- A removable bottom skin for one bay of a free-flooding underwater vehicle. Lengths run aft from the bay's fore seam, on the keel.
- Bay: 658 mm long and 720 mm wide at the side seams, which lie 270 mm above the keel forward and 300 mm aft. The bottom rises 2° outboard, the sides lean 1.5°, and the corners have a 90 mm radius.
- M5 threads in the aluminium frame: keel rails at ±152, at 83, 233, 383 and 533; side rails 18 mm below the seams, at 18, 203, 408 and 618; 16 mm from each end, cross straps at ±138 and ±243, and girders 80 and 145 mm below the seams. The keel rails are 20 mm thick and lie 5.5 mm inside the hull's surface.
- Two skids, 220 × 40 mm, bond on under the keel rails at 458. Each has two 20 mm holes, for the screws at 383 and 533, and may carry 6 kN.
- Temperature: 30 K either way from assembly.
- A vertical water tunnel, 225 mm across, is centred on the keel at 753 and must stay open.
- The bay must drain when lifted. Six a year.

This is a large curved skin in small numbers, so I draw it from ASA sheet into one hollow tool. The leaning sides let it release. Its flats come out thickest and are skimmed inside to 5 mm, which fits the 5.5 mm over the keel rails.

ASA grows about 2.1 mm per metre more than the frame over 30 K. Eight countersunk screws between 203 and 408 fix the panel near its middle. The other 24 places are plain 11 mm holes for 6 mm shoulders. The farthest moves 0.7 mm and has 2.5 mm. A 1 mm gap at each end leaves room for the growth.

The skids press straight through the skin onto the 20 mm rails, at about 6,000 / 3,600 = 1.7 MPa, so the panel bends only until it closes its 0.5 mm gap. Six 60 mm holes through the flat bottom, 210 mm off the keel, drain the bay outboard of the rails. They clear the skids by 8 mm. The rails stand only 0.5 mm off the skin and keep the water between them from these holes. It leaves more slowly, under the rails and through the seam's gap at the keel's fore end, where the bottom is lowest. A 229 mm round cut bites about 18 mm into the aft edge to keep the tunnel open.

The part in CadQuery (millimetres):

```python
"""Fore belly panel. X runs aft, y to starboard and z up; the bay's fore seam is at x = 817, and the keel there at z = 4.3."""

from math import cos, radians, sin, tan
import cadquery as cq

SKIN, SKIN_SCREW, SKIN_SCREW_HEAD = 5, 5, 11.2
HALF_BEAM, BILGE_R = 360, 90
CAMBER, LEAN = 2, 1.5  # degrees: rise of the bottom from the centreline, lean of the sides from the seam
BOW_X, BELLY_GAP = 715, 1
BELLY_SEAMS = (817, 1475)
BELLY_FIXED_X = 1120
FIXED_REACH = 150
FLOAT_HOLE = 11
SEAM_Z, SEAM_GAP, SEAM_SLOPE, KEEL_SLOPE = 265, 1.5, 5, 2.4  # the side seam at the bow ring; seam and keel rise aft
WELL_HOLE = 229
DRAIN_D, DRAIN_Y, DRAINS = 60, 210, (900, 1060, 1260)
SKID_X = 1275
SKID_HOLES = (-75, 75)
KEEL_RAIL_SCREW_X = (900, 1050, *(SKID_X + off for off in SKID_HOLES))
SEAM_STRAP_SCREW_X, SEAM_STRAP_SCREW_Y = 16, (25, 130)  # beside each cross seam, and inboard of the bilge
SEAM_SCREW_X, SEAM_SCREW_OFF = (835, 1020, 1225, 1435), 18
GIRDER_SCREW_X, GIRDER_SCREW_DROP = 16, (80, 145)  # beside each upright seam, under the side seam
KEEL_RAIL_Y = 152
WELL_X = 1570
CLEAR = {5: 5.5}
SIDES = (-1, 1)  # port, starboard


def rise(run, angle):
    return run * tan(radians(angle))


def seam_z(x):
    return SEAM_Z + rise(x - BOW_X, SEAM_SLOPE)


def keel_z(x):
    return rise(x - BOW_X, KEEL_SLOPE)


def narrowed(beam, height):
    """The half width where a leaning side meets the cambered bottom."""
    return (beam - rise(height, LEAN)) / (1 - rise(rise(1, CAMBER), LEAN))


def section(x, inset, gap):
    """Corners of the hull below the side seam: keel, bilge and seam to starboard, then seam and bilge to port."""
    low, beam = keel_z(x) + inset, HALF_BEAM - inset
    w_low = narrowed(beam, seam_z(x) - low)
    drop = gap / cos(radians(SEAM_SLOPE))
    bilge, w, top = low + rise(w_low, CAMBER), beam - rise(drop, LEAN), seam_z(x) - drop
    return [(x, 0, low), (x, w_low, bilge), (x, w, top), (x, -w, top), (x, -w_low, bilge)]


def mid_body(x0, x1, inset=0, gap=0):
    """Flat keel and sides between two stations, rounded at the bilge."""
    fore, aft = section(x0, inset, gap), section(x1, inset, gap)
    sides = [(fore[k - 1], fore[k], aft[k], aft[k - 1]) for k in range(5)]
    faces = [cq.Face.makeFromWires(cq.Wire.makePolygon([cq.Vector(*c) for c in corners], close=True))
             for corners in (fore, aft, *sides)]
    body = cq.Workplane(obj=cq.Solid.makeSolid(cq.Shell.makeShell(faces)))
    starboard, port = (
        cq.selectors.NearestToPointSelector(tuple((a + b) / 2 for a, b in zip(fore[k], aft[k]))) for k in (1, 4)
    )
    return body.edges(starboard + port).fillet(BILGE_R - inset)


def lower_side(x, side):
    """On the flat side at the seam: X aft along the seam, Z out of the hull."""
    lean, slope = rise(1, LEAN), radians(SEAM_SLOPE)
    return cq.Plane((x, side * HALF_BEAM, seam_z(x)), (1, 0, tan(slope)), (lean * sin(slope), side, -lean * cos(slope)))


def on_bilge(x, side):
    """On the axis of a bilge's round, square over station x of the bottom: X aft, Z out of the bottom."""
    x -= rise(BILGE_R, KEEL_SLOPE)
    w_low = narrowed(HALF_BEAM, seam_z(x) - keel_z(x))
    y = w_low - rise(BILGE_R, (90 - CAMBER - LEAN) / 2) * cos(radians(CAMBER)) - BILGE_R * sin(radians(CAMBER))
    return cq.Plane(
        (x, side * y, keel_z(x) + rise(y, CAMBER) + BILGE_R / cos(radians(CAMBER))),
        (1, 0, rise(1, KEEL_SLOPE)),
        (rise(1, KEEL_SLOPE), side * rise(1, CAMBER) / cos(radians(KEEL_SLOPE)), -1),
    )


def screw_hole():
    """Countersunk for ISO 10642."""
    foot = (CLEAR[SKIN_SCREW] - SKIN_SCREW_HEAD) / 2
    shank = cq.Workplane(origin=(0, 0, foot)).circle(CLEAR[SKIN_SCREW] / 2).extrude(-9 - foot)
    head = (
        cq.Workplane(origin=(0, 0, foot))
        .circle(SKIN_SCREW_HEAD / 2 + foot)
        .workplane(offset=-foot)
        .circle(SKIN_SCREW_HEAD / 2)
        .workplane(offset=-foot)
        .circle(SKIN_SCREW_HEAD / 2 - foot)
        .loft()
    )
    return head.union(shank).val()


def float_holes(seats, spots):
    return seats.pushPoints(spots).circle(FLOAT_HOLE / 2).extrude(9, both=True)


def skin_holes(panel, seats, stations, slope, across):
    """Holes along a sloping row: screws that fix the panel near its station, and those under which it floats."""
    fixed, floating = [], []
    for x in stations:
        spots = fixed if abs(x - BELLY_FIXED_X) < FIXED_REACH else floating
        spots += [((x - BOW_X) / cos(radians(slope)), y) for y in across]
    hole = screw_hole()
    screws = seats.pushPoints(fixed).eachpoint(lambda spot: hole.moved(spot), True)
    return panel.cut(screws).cut(float_holes(seats, floating))


x0, x1 = BELLY_SEAMS
panel = (
    mid_body(x0 + BELLY_GAP, x1 - BELLY_GAP, gap=SEAM_GAP)
    .cut(mid_body(x0 - 5, x1 + 5, SKIN))
    .cut(cq.Workplane().center(WELL_X, 0).circle(WELL_HOLE / 2).extrude(100))
    .cut(
        cq.Workplane()
        .pushPoints([(x, side * DRAIN_Y) for x in DRAINS for side in SIDES])
        .circle(DRAIN_D / 2)
        .extrude(120)
    )
)

# Keel rails
under_keel_rail = cq.Workplane(
    cq.Plane((BOW_X, 0, rise(KEEL_RAIL_Y, CAMBER)), (1, 0, rise(1, KEEL_SLOPE)), (rise(1, KEEL_SLOPE), 0, -1))
).workplane(offset=0.3)
panel = skin_holes(panel, under_keel_rail, KEEL_RAIL_SCREW_X, KEEL_SLOPE, [side * KEEL_RAIL_Y for side in SIDES])

for side in SIDES:
    # Side seam
    seam = cq.Workplane(lower_side(BOW_X, side)).workplane(offset=0.02)
    panel = skin_holes(panel, seam, SEAM_SCREW_X, SEAM_SLOPE, [side * SEAM_SCREW_OFF / cos(radians(LEAN))])

    # Girders and straps at the cross seams
    for x, way in ((x0, 1), (x1, -1)):
        girder = cq.Workplane(lower_side(x, side).rotated((0, 0, side * SEAM_SLOPE)))
        panel = panel.cut(float_holes(girder, [(way * GIRDER_SCREW_X, side * drop) for drop in GIRDER_SCREW_DROP]))
        strap = cq.Workplane(on_bilge(x, side)).workplane(offset=BILGE_R)
        panel = panel.cut(float_holes(strap, [(way * SEAM_STRAP_SCREW_X, side * y) for y in SEAM_STRAP_SCREW_Y]))

result = panel
```
